- Second side of a robot arm's upper arm. It has no drive, and follows a powered bar through a cross web.
- Datum: shoulder axis, x toward the elbow; mm.
- Shoulder: an M3 screw comes through a 3.2 hole in a fixed support and ends in this bar. Screw and bar turn together.
- Elbow: an M3 pivot screw at x 80 also ends in this bar; the forearm turns on it.
- Web, 3 thick, on the centre line: tabs at x 9.7 to 17.3 and 65 to 70.2, standing out 2.6, and an M3 screw into its edge at x 48.
- Near the elbow the forearm sweeps past 0.2 off the outer face. At the shoulder the screw of a servo horn lies 0.9 off it.
- Load: 12 N along the bar when the elbow's servo stalls.
- Make 3,000 a year, for indoor use.

With 12 N along it, the bar is barely stressed. Its width comes from the web: 12 mm of 3 mm acrylic leaves 4.4 mm on each side of a 3.2 mm slot. The net section of 8.8 × 3 mm carries 12 / 26.4 = 0.5 MPa.

Both pivot screws end here, so both holes are 2.6 mm and the screws form their own threads. At the shoulder the bar then carries its screw round in the support's clearance hole, and no nut is needed on the outer face, where there is only 0.9 mm of room.

Sheet of 3 mm is also deeper than the web's 2.6 mm tabs, which stay below the surface.

The web's screw passes through a 3.2 mm hole at x 48. The shoulder end is a 16 mm disc, the elbow end a plain radius. Laser cutting makes holes, slots and outline in one set-up.

The model, in CadQuery:

```python
"""Idle bar."""

import cadquery as cq

T = 3  # measured for each batch of sheet, which may be 2.8 to 3.2; the slots follow it
PLAY = 0.2  # of a tab in its slot, and between plates that turn on each other
CLEAR = 3.2  # an M3 screw turns freely
PILOT = 2.6  # an M3 screw forms its own thread
RIGHT, LEFT = -1, 1
LINK = 80
BAR_W = 12
HUB_D = 16
WEB_START = 9.7
WEB_END = 70.2
WEB_STEP = 17.3
WEB_TABS = {RIGHT: [(22.7, 27.9), (62.2, WEB_END)], LEFT: [(WEB_START, WEB_STEP), (65, WEB_END)]}
WEB_SCREWS = {RIGHT: 36, LEFT: 48}


def tab_slot(x0, x1, y0, y1):
    """The slot for a tab of that section."""
    return (
        cq.Workplane("XY")
        .center((x0 + x1) / 2, (y0 + y1) / 2)
        .rect(abs(x1 - x0) + PLAY, abs(y1 - y0) + PLAY)
        .extrude(T)
    )


def holes(diameter, *places):
    return cq.Workplane("XY").pushPoints(places).circle(diameter / 2).extrude(T)


def strip(start, end, width):
    return (
        cq.Workplane("XY")
        .center((start + end) / 2, 0)
        .slot2D(abs(end - start) + width, width)
        .extrude(T)
    )


def web_openings(side):
    openings = holes(CLEAR, (WEB_SCREWS[side], 0))
    for start, end in WEB_TABS[side]:
        openings = openings.add(tab_slot(start, end, -T / 2, T / 2))
    return openings.combine()


bar = (
    cq.Workplane("XY")
    .circle(HUB_D / 2)
    .extrude(T)
    .union(strip(0, LINK, BAR_W))
    .cut(web_openings(LEFT))
    .cut(holes(PILOT, (0, 0), (LINK, 0)))
)

result = bar
```
